This frame carries a pool cleaner's four fine filter panels, and holds a coarser basket and the handle that lifts both with 0.5 kg of wet leaves; 40,000 are made a year. With heights from the hull ribs it stands on and lengths forward from the machine's middle, it drops through a deck opening 265 mm wide, from -15.5 to 120.5 mm at height 107, whose rear corners are cut off; the inlet nozzle, 113 × 26 mm and centred at 44 mm, rises to 16.5 mm inside a foam ring that should be pressed down to 17 mm. The lid's foam strip, 4.3 mm wide, has its middle line 130.3 mm each side of the middle and from -12.3 to 118.1 mm, with the rear corners cut off by 41 mm across and 13 mm forward; it comes down to height 126.4 mm at the machine's middle, falling 6.3° forward and rising to 150.6 mm at the rear, and should be pressed in by 1.4 mm. The lid's two hinge arms, 106 to 128 mm each side of the middle, reach forward to -10 mm. The inner basket's floor sits at 12 mm, an inlet flap lies at 21 mm, and the handle's two 10 mm plugs end at 7 mm, 72 mm each side of the middle at 40 mm.

The water must cross the fine panels, so the frame seals twice. A bead 1.3 mm wide on its rim presses into the lid's foam, and another under the inlet presses on the nozzle's ring. Narrow beads seal with little force.

It is moulded in PP, straight onto the mesh panels, so they need no glue. Walls are 2 mm thick and pierced by 24 windows with 6 mm bars between them. They lean outward, which helps the mould, and the basket when it is dropped in.

The inlet is a raised shelf 21 mm high. Dirt settles round it, below the flap, and does not run back out. Two ribs, 10 mm high on the 2 mm floor, carry the inner basket.

A flange fills the deck's opening with 0.5 mm of gap, and eight small gussets lead it in. The handle's plugs stand in two sockets under the shelf. The left one is 0.6 mm longer each way, since basket and handle shrink differently over 144 mm.

The part in CadQuery (millimetres):

```python
"""Outer basket. It carries the handle, so that one pull lifts both baskets.
z = 33 is the underside of its floor, which stands on the hull's ribs; +y is forward from the machine's middle."""

import math
import cadquery as cq


def sin(angle):
    return math.sin(math.radians(angle))


def cos(angle):
    return math.cos(math.radians(angle))


def tan(angle):
    return math.tan(math.radians(angle))


DRAFT = 1
SIDES = (1, -1)
RIM_Z, TILT = 140, 6.3
INLET = (56.5, 31, 57, 6)
COLLAR_TOP, NOZZLE_SEAL, NOZZLE_SQUEEZE = 46.5, 5, 1.5  # a square foam ring lies on the hull's collar, round the nozzle
STUD_D = 3
ARM_X = (106, 128)
LID_RIB = (130.3, -12.4, 118.8, 10, (41, 13))
OUTER_BASKET = (33, 165, (114, -3, 80), (132, -12, 124), 12, (42, 13))
INNER_BASKET = (45, 165, (104, 6.5, 73), (120, -1, 112), 10, None)
BASKET_WALL = 2
BASKET_H = 20.8
BEAD_W, BEAD_H = 1.3, 1.9  # the top of the outer basket's rim, which presses into the lid's gasket
SHELF, SHELF_Z, SHELF_DRAFT = (83, 16, 65.5, 5), 54, 8  # raised inlet of the outer basket, which stands up through the floor of the inner one
FLAP_STUDS = (-45, 0, 45)
FLAP_STUD_Y = 23
HANDLE_HALF = 74
HANDLE_Y = 40
HANDLE_FEET, HANDLE_PLUG, HANDLE_FOOT = [(s * (HANDLE_HALF - 2), HANDLE_Y) for s in SIDES], 10, 40
HANDLE_SLOT = 0.6  # the left socket is so much longer each way, for the shrinkage of basket and handle
MULLION, WALLS = 6, ("front", "rear", "side")


def rim_z(y, h=0):
    return RIM_Z + h - y * tan(TILT)


def rim(h=0):
    """The plane h above the hull's rim, which falls forward."""
    return cq.Plane(origin=(0, 0, RIM_Z + h), xDir=(1, 0, 0), normal=(0, sin(TILT), cos(TILT)))


def ruled(*wires):
    return cq.Workplane(obj=cq.Solid.makeLoft(list(wires), True))


def rounded(half, rear, front, r, cut, inset, z):
    """A basket's outline: a rectangle, with its rear corners cut if cut is given."""
    half, rear, front = half - inset, rear + inset, front - inset
    if cut:
        right = [(half - cut[0] + 0.85 * inset, rear), (half, rear + cut[1] * (1 - 0.85 * inset / cut[0])), (half, front)]
    else:
        right = [(half, rear), (half, front)]
    points = [(x, y, z) for x, y in right + [(-x, y) for x, y in right[::-1]]]
    face = cq.Face.makeFromWires(cq.Wire.makePolygon(points, close=True))
    return face.fillet2D(r - inset, face.Vertices()).outerWire()


def prism(shape, z0, z1, inset=0, draft=DRAFT):
    """An outline raised from z0 to z1; it narrows toward z1 by the draft."""
    return ruled(rounded(*shape, None, inset, z0), rounded(*shape, None, inset + abs(z1 - z0) * tan(draft), z1))


def peg(at, d, z0, z1, draft):
    """A round peg or hole of diameter d at z0; it narrows toward z1 by the draft."""
    h = abs(z1 - z0)
    return cq.Workplane(obj=cq.Solid.makeCone(
        d / 2, d / 2 - h * tan(draft), h, cq.Vector(*at, z0), cq.Vector(0, 0, math.copysign(1, z1 - z0))
    ))


def basket_sizes(basket, z):
    """Half width, rear and front of a basket at a height."""
    f = (z - basket[0]) / (basket[1] - basket[0])
    return [a + (b - a) * f for a, b in zip(basket[2], basket[3])]


def filter_opening(grow=0):
    half, rear, front = OUTER_BASKET[3]
    return ruled(*(
        rounded(half + 0.5, rear - 3.5, front - 3.5, *OUTER_BASKET[4:], -grow - (z - 140) * tan(DRAFT), z)
        for z in (110, 215)
    ))


def lid_rib_room(inset):
    """All that lies inside the middle line of the lid's rib, less the inset."""
    return ruled(*(rounded(*LID_RIB, inset, 0).moved(rim(BASKET_H + z).location) for z in (-4, 50)))


def basket_form(basket, t=0):
    return ruled(*(rounded(*basket_sizes(basket, z), *basket[4:], t, z) for z in (basket[0] + t, 195 + t)))


def basket_field(basket, wall):
    """Corners (along the wall, z) of the windows in the "front", "rear" or "side" wall, anticlockwise from the lower left."""
    def ends(z):
        half, rear, front = basket_sizes(basket, z)
        cut, r = basket[5] or (0, 0), basket[4]
        if wall == "side":
            return rear + (cut[1] + r if cut[1] else r + 3), front - r - 3
        half -= cut[0] + 6 if cut[0] and wall == "rear" else r + 3
        return -half, half
    low = basket[0] + 9
    tops = {"front": (135, 135), "rear": (148, 148), "side": (144, 136)}[wall]
    return [(ends(low)[0], low), (ends(low)[1], low), (ends(tops[1])[1], tops[1]), (ends(tops[0])[0], tops[0])]


def basket_windows(basket, wall):
    a, b, c, d = (cq.Vector(*p) for p in basket_field(basket, wall))
    columns, rows = 2 if wall == "side" else 4, (0, 0.45, 1)
    plane, origin, depth = {
        "front": ("XZ", (0, 71, 0), -59),
        "rear": ("XZ", (0, -30, 0), -40),
        "side": ("YZ", (98, 0, 0), 42),
    }[wall]
    panes = cq.Workplane(plane, origin=origin)
    for i in range(columns):
        for j in range(2):
            corners = []
            for u, v in ((i, j), (i + 1, j), (i + 1, j + 1), (i, j + 1)):
                p = (a + (b - a) * (u / columns)) * (1 - rows[v]) + (d + (c - d) * (u / columns)) * rows[v]
                corners.append((
                    p.x + MULLION / 2 * (0 < u < columns) * (1 if u == i else -1),
                    p.y + MULLION / 2 * (v == 1) * (1 if v == j else -1),
                ))
            panes = panes.polyline(corners).close()
    panes = panes.extrude(depth)
    return panes.mirror("YZ", union=True) if wall == "side" else panes


def over_filter(lift=0):
    """All that lies more than lift above the outer basket's rim, whose rear rises to follow the lid."""
    right = [(122, 150), (122, 159), (84, 179), (50, 185)]
    rear = (
        cq.Workplane("XZ", origin=(0, -30, 0))
        .polyline(right + [(-x, z) for x, z in right[::-1]]).close()
        .extrude(-38)
    )
    return (
        cq.Workplane(rim(BASKET_H))
        .box(600, 600, 200, centered=(True, True, False))
        .cut(rear)
        .translate((0, 0, lift))
    )


def shelf(t=0):
    """The raised inlet as a solid, t inside its face."""
    return prism(SHELF, SHELF_Z - t, OUTER_BASKET[0] - bool(t), t, -SHELF_DRAFT)


floor, t, (half, _, front) = OUTER_BASKET[0], BASKET_WALL, OUTER_BASKET[3]

# flange that fills the deck's opening, notched for the hinge arms; eight gussets under it lead it in
notches = (
    cq.Workplane(origin=(ARM_X[0] - 1, -30, 140))
    .box(ARM_X[1] - ARM_X[0] + 2, 30 - 8.7, 60, centered=False)
    .mirror("YZ", union=True)
)
flange = filter_opening(-0.5).intersect(over_filter(-t - BEAD_H)).cut(notches)
basket = basket_form(OUTER_BASKET).union(flange)
gusset = cq.Workplane("XZ").polyline([(0, 0.5), (0, 0), (-6, -6), (-6, 0.5)]).close().extrude(1, both=True)
for x, y, turn in ((80, front - 4, 90), (half, 95, 0), (half, 20, 0), (122, -5.4, -73)):
    placed = gusset.rotate((0, 0, 0), (0, 0, 1), turn).translate((x, y, rim_z(y, BASKET_H - BEAD_H - t)))
    basket = basket.union(placed.mirror("YZ", union=True))
basket = basket.cut(over_filter(-BEAD_H)).cut(basket_form(OUTER_BASKET, t))

rim_bead = (
    lid_rib_room(-BEAD_W / 2)
    .cut(lid_rib_room(BEAD_W / 2))
    .intersect(over_filter(-BEAD_H))
    .cut(over_filter())
)
ribs = (
    cq.Workplane(origin=(0, 0, floor + 1))
    .pushPoints([(s * 93, 40) for s in SIDES])
    .rect(2, 40)
    .extrude(INNER_BASKET[0] - floor - 1, taper=DRAFT)
)
basket = basket.union(rim_bead).union(shelf()).union(ribs).cut(shelf(t))

# under the shelf: the bead that presses on the nozzle's seal, and the sockets of the handle
bead = COLLAR_TOP + NOZZLE_SEAL - NOZZLE_SQUEEZE
basket = basket.union(prism(INLET, bead, SHELF_Z - 1, -3, -3).cut(prism(INLET, bead, SHELF_Z - 1, -1, 3)))
for at in HANDLE_FEET:
    basket = basket.union(peg(at, HANDLE_PLUG + 4.6, SHELF_Z - 1, HANDLE_FOOT - t, 0.6))

studs = (
    cq.Workplane(origin=(0, 0, SHELF_Z - 3))
    .pushPoints([(x, FLAP_STUD_Y) for x in FLAP_STUDS])
    .circle(STUD_D / 2)
    .extrude(4)
)
basket = basket.cut(prism(INLET, SHELF_Z - 3, SHELF_Z + 1, 0.5, 0)).cut(studs)

socket_d, screw_d = HANDLE_PLUG + 0.5, 3.2
socket_end = socket_d - 2 * (SHELF_Z - HANDLE_FOOT) * tan(0.6)
left_socket = (
    cq.Workplane(origin=(*HANDLE_FEET[1], SHELF_Z))
    .slot2D(socket_d + 2 * HANDLE_SLOT, socket_d)
    .workplane(offset=HANDLE_FOOT - SHELF_Z)
    .slot2D(socket_end + 2 * HANDLE_SLOT, socket_end)
    .loft(ruled=True)
)
right_screw = cq.Workplane(origin=(*HANDLE_FEET[0], floor)).circle(screw_d / 2).extrude(HANDLE_FOOT - floor)
left_screw = (
    cq.Workplane(origin=(*HANDLE_FEET[1], floor))
    .slot2D(screw_d + 2 * HANDLE_SLOT, screw_d)
    .extrude(HANDLE_FOOT - floor)
)
basket = (
    basket
    .cut(peg(HANDLE_FEET[0], socket_d, SHELF_Z, HANDLE_FOOT, 0.6))
    .cut(left_socket)
    .cut(right_screw)
    .cut(left_screw)
)

for wall in WALLS:
    basket = basket.cut(basket_windows(OUTER_BASKET, wall))

result = basket
```
